Line the lower part of each side skin in an outdoor drone dock, so that less moisture condenses on the bare 1.5 mm aluminium and the sheet drums less.

The skin is flat there. Two rails, each standing 20 mm in from it, border the area: one ends 175 mm above the ground, the other starts at 232 mm. End walls stand 956 mm apart. Across the lining, at one place, comes the edge of an upright foam seal, which presses 2.5 mm into it and must close tight.

The skin is taken off now and then with its lining in place, and slides straight back between the rails. No load otherwise; −10 to 40 °C. Two per dock, so 120 a year.

Closed-cell EPDM foam does both jobs and doesn't soak up the water that it is there to prevent. It also gives the upright seal a soft face to press into.

The thickness is 10 mm. With usual surface values, that cuts the heat passing through the skin from about 5.9 to 2.4 W/m²K, so the foam's inner face, which the damp air meets, stays warmer than bare metal would. It fills half the rails' depth, and the seal's 2.5 mm bite is a quarter of the foam.

The strip is 57 mm high, the full space between the rails, to leave no bare line of metal. At 952 mm long it ends 2 mm short of each end wall, so it doesn't catch there when the skin goes back. It's a plain rectangle, cut from sheet and glued to the skin.

The part in CadQuery (millimetres):

```python
"""Lower liner, centred on the origin: its height lies along x, its length along y, its thickness along z."""

import cadquery as cq

FRAME_Y = 478
SIDE_RAIL_Z = (165, 242)
LINER_T, LINER_Z = 10, {"Lower liner": (SIDE_RAIL_Z[0] + 10, SIDE_RAIL_Z[1] - 10)}
w = LINER_Z["Lower liner"][1] - LINER_Z["Lower liner"][0]
h = 2 * FRAME_Y - 4
length = LINER_T

result = cq.Workplane("XY").box(w, h, length)
```
